Each end of a pump's motor shaft drives a rod through an eccentric, and the shaking has to be offset by 750 to 950 g·mm on the opposite side. The weight sits on the 12 mm shaft in a space 10 mm long between the eccentric and a fan, and may sweep a radius of 35 mm. The shaft has a flat 5 mm from its axis, facing the eccentric's heavy side, and the weight must keep its angle to that flat. Speed is 1,450 rpm. Make 6,000 a year.

The space is short, so the weight should be dense and fill the full 10 mm. Pressed and sintered steel gives the outline and bore directly, and only the threaded cross hole is drilled and tapped afterwards.

The shape is a sector of about 119° with a radius of 28.5 mm on a 26 mm hub. Its moment is about 12,200 mm³ × 10 mm × 0.0069 g/mm³ = 840 g·mm, inside the range. At 1,450 rpm that pulls with about 20 N.

It is one flat level with 3 mm corners, so plain punches can press it. The bore is 12.1 mm, a sliding fit. An M6 set screw enters the hub opposite the sector and bears on the shaft's flat. That fixes the angle, and the 20 N pulls the screw onto the flat.

The model, in CadQuery:

```python
"""Counterweight."""

import cadquery as cq

HUB_L = 10
WEIGHT_R = 28.5
WEIGHT_HUB_R = 13
WEIGHT_BORE = 12.1

sector = (
    cq.Workplane("XY")
    .polyline([(0, 0), (-2 * WEIGHT_R, -WEIGHT_R - 5), (2 * WEIGHT_R, -WEIGHT_R - 5)])
    .close()
    .extrude(HUB_L)
)

weight = (
    cq.Workplane("XY")
    .circle(WEIGHT_R)
    .extrude(HUB_L)
    .intersect(sector)
    .union(cq.Workplane("XY").circle(WEIGHT_HUB_R).extrude(HUB_L))
    .edges("|Z")
    .edges(cq.selectors.BoxSelector((-WEIGHT_R, -WEIGHT_R + 1, 0), (WEIGHT_R, -1, HUB_L)))
    .fillet(3)
)

weight = weight.faces(">Z").workplane(origin=(0, 0, 0)).hole(WEIGHT_BORE)

screw_hole = (
    cq.Workplane("ZX", origin=(0, WEIGHT_HUB_R, 0))
    .center(HUB_L / 2, 0)
    .circle(6 / 2)
    .extrude(-WEIGHT_HUB_R)
)

result = weight.cut(screw_hole)
```
